- Holds the two upper bearings of a router's vertical ball screw against the underside of a plate.
- Bearings: a matched angular contact pair, 12 x 24 mm, 12 mm high together. The upper one enters a 24 mm register, 2 mm deep, in the plate. The outer rings must be clamped endwise, with no play.
- Plate: aluminium, 12 mm thick; it may be tapped round the register.
- Screw: 16 mm across just below the bearings, turning at up to 800 rpm.
- At the top of its travel a slide comes up round this part. Its recess is 41.5 mm wide, and its floor stops 14 mm below the plate.
- Thrust: 450 N, up or down.
- The bearings must line up with the register without adjustment, and come out for replacement.
- Yearly need: 800.

Ten of the bearings' 12 mm hang below the plate, and something has to carry them there. A turned 6061 ring does it, with seat, rim and lip cut in one chucking.

The 24 mm H7 seat is 9.6 mm deep, 0.4 mm less than the bearings stand out. The rim therefore never touches the plate, and the screws clamp the outer rings. The upper bearing sits in both register and cup and so centres the cup; no dowels are needed.

The lip is 3 mm thick with a 20 mm bore. It covers 2 mm of the outer ring and clears the turning screw by 2 mm. Clamped with 2.7 kN, it is sheared by 2,700/(π x 24 x 3) = 12 N/mm².

Four M3 screws on a 32 mm circle, at 0.4 N m, give 4 x 0.4/(0.2 x 0.003) = 2.7 kN, well above the thrust. Their heads are sunk 3.5 mm. Fitted, the cup reaches 13 mm down and 40 mm across, inside the slide's recess.

CAD program (CadQuery, mm):

```python
"""Bearing cup, the way up that it is fitted: z = 0 is its lower face, and the plate's underside lies at z = 13."""

import cadquery as cq

Z_REGISTER = 2  # for the upper fixed bearing
FIXED_D, FIXED_W, FIXED_LIP_D = 24, 6, 20  # bearing 7901
RETAINER_D, RETAINER_T, RETAINER_CIRCLE = 40, 3, 32
NIP = 0.4  # the cup stops this far short of the plate and clamps the outer rings, its screws at 0.4 N m
CUP_H = 2 * FIXED_W - Z_REGISTER + RETAINER_T
CLEAR = {2: 2.4, 3: 3.4, 4: 4.5, 5: 5.5, 6: 6.6, 8: 9}
COUNTERBORE = {3: 6, 4: 8, 5: 10, 6: 11}
SINK = {3: 3.5, 4: 4.5, 5: 6, 6: 6.5}
LEAD = 0.5

cup = (
    cq.Workplane("XY")
    .circle(RETAINER_D / 2)
    .circle(FIXED_LIP_D / 2)
    .extrude(CUP_H - NIP)
    # bearings 7901, H7
    .faces(">Z")
    .workplane()
    .hole(FIXED_D, CUP_H - NIP - RETAINER_T)
    .faces(">Z")
    .edges(cq.selectors.RadiusNthSelector(0))
    .chamfer(LEAD)
    .faces("<Z")
    .workplane()
    .polarArray(RETAINER_CIRCLE / 2, 45, 360, 4)
    .cboreHole(CLEAR[3], COUNTERBORE[3], SINK[3])
)

result = cup
```
